Design the side cover of a wheel hub that carries the reduction's ring gear. Distances are from the hub's mid-plane, outward.

- Shell: end face at 34, 203 outside, 180 bore. On a 191.5 circle it has M4 threads at 0, 120 and 240 degrees, and M5 threads at 30 degrees and every 60.
- Tyre ring, 174 bore: sits at 38 and must be centred. The M5 screws pass through both.
- Ring gear, 145 × 12: from 30 to 42, six M5 threads on a 134 circle from 0 degrees.
- Bearing on the fixed axle, 42 × 12: starts at 49.
- Cassette seal, 35 × 10: ends at 72.
- A fixed guard, 52 bore, laps over the cover from 62 outward.

The bearing carries 368 N and the ring gear 70 N m. Grease inside, mud and water outside. The shell joint must seal. 80 a year.

Ring gear, bearing and shell must share one axis, or the gears run tight once a turn. Turning gives that, from aluminium.

A spigot 8 mm long enters the shell and carries an O-ring in a groove 2.5 mm wide. The flange from 34 to 38 matches the shell's 203 mm. A step of 173.6 mm beyond it centres the tyre ring.

The ring gear sits in a 145 mm register 2.5 deep, against 5 mm of metal. Its torque is 70 / 0.067 = 1,045 N at the screws, or 174 N each, which M5 holds by friction. They come from outside through a flat land, where sealing washers can sit.

From there a dished wall about 3.6 mm thick runs in to the bearing's seat, which is bored 0.015 mm under 42 for a press fit. The nose is 50 mm across and ends at 72. That leaves a 1 mm gap under the guard, which can be packed with grease against mud.

The part in CadQuery (millimetres):

```python
"""Gear cover."""

from math import hypot
import cadquery as cq

CLEAR = {3: 3.4, 4: 4.5, 5: 5.5, 6: 6.6, 8: 9, 10: 11, 12: 13.5}  # clearance holes, ISO 273
AXLE_D = 20
SPIGOT_PLAY = 0.04
SEAT_FIT = 0.015
RIM_D = 203
RIM_HALF = 38
RIM_RING_BORE = 174
RIM_PCD = 191.5
RIM_SCREWS = 6
SHELL_HALF = 34
SHELL_BORE = 180
COVER_SCREWS = 3
COVER_LAND, COVER_SEAT, COVER_END, COVER_SPIGOT, COVER_NOSE = 47, 42, 72, 26, 50
ORING_Z = 30.5
ORING_GROOVE = (176.9, 2.5)
HUB_BEARING = (AXLE_D, 42, 12)
HUB_SEAT = 49
HUB_SEAL = (AXLE_D, 35, 10)
RING_D = 145
RING_PCD = 134
RING_SCREWS = 6


def chamfered(outside, inside):
    """The contour of a turned piece from its two sides, each (r, z) with z rising; a third number is that corner's chamfer."""
    loop, points = [*outside, *reversed(inside)], []
    for k, (r, z, *size) in enumerate(loop):
        if not size:
            points.append((r, z))
            continue
        for n in (loop[k - 1], loop[(k + 1) % len(loop)]):
            step = hypot(n[0] - r, n[1] - z)
            points.append((r + size[0] * (n[0] - r) / step, z + size[0] * (n[1] - z) / step))
    return points


def holes(pcd, count, d, start=0):
    return cq.Workplane("XY").polarArray(pcd / 2, start, 360, count).circle(d / 2).extrude(COVER_END)


HUB_BEARING_END = HUB_SEAT + HUB_BEARING[2]

spigot = (SHELL_BORE - 2 * SPIGOT_PLAY) / 2
bore = (HUB_BEARING[1] - SEAT_FIT) / 2
pilot = RIM_RING_BORE / 2 - 0.2

GEAR_COVER = chamfered(
    [
        (spigot, COVER_SPIGOT, 0.8),
        (spigot, SHELL_HALF),
        (RIM_D / 2, SHELL_HALF, 0.5),
        (RIM_D / 2, RIM_HALF, 1),
        (pilot, RIM_HALF),
        (pilot, RIM_HALF + 3),
        (75, COVER_LAND),
        (60, COVER_LAND),
        (28, 53),
        (COVER_NOSE / 2, 56),
        (COVER_NOSE / 2, COVER_END, 0.8),
    ],
    [
        (85.5, COVER_SPIGOT),
        (85.5, SHELL_HALF),
        (80, 39.5),
        (RING_D / 2, 39.5),
        (RING_D / 2, COVER_SEAT),
        (60, COVER_SEAT),
        (56, 44),
        (30, HUB_SEAT),
        (bore, HUB_SEAT, 0.4),
        (bore, HUB_BEARING_END),
        (HUB_SEAL[1] / 2, HUB_BEARING_END),
        (HUB_SEAL[1] / 2, COVER_END, 0.4),
    ],
)

oring_groove = (
    cq.Workplane("XY", origin=(0, 0, ORING_Z - ORING_GROOVE[1] / 2))
    .circle(SHELL_BORE / 2)
    .circle(ORING_GROOVE[0] / 2)
    .extrude(ORING_GROOVE[1])
)

cover = (
    cq.Workplane("XZ")
    .polyline(GEAR_COVER)
    .close()
    .revolve(360, (0, 0, 0), (0, 1, 0))
    .cut(oring_groove)
    .cut(holes(RIM_PCD, RIM_SCREWS, CLEAR[5], 30))
    .cut(holes(RING_PCD, RING_SCREWS, CLEAR[5]))
    .cut(holes(RIM_PCD, COVER_SCREWS, CLEAR[4]))
)

result = cover
```
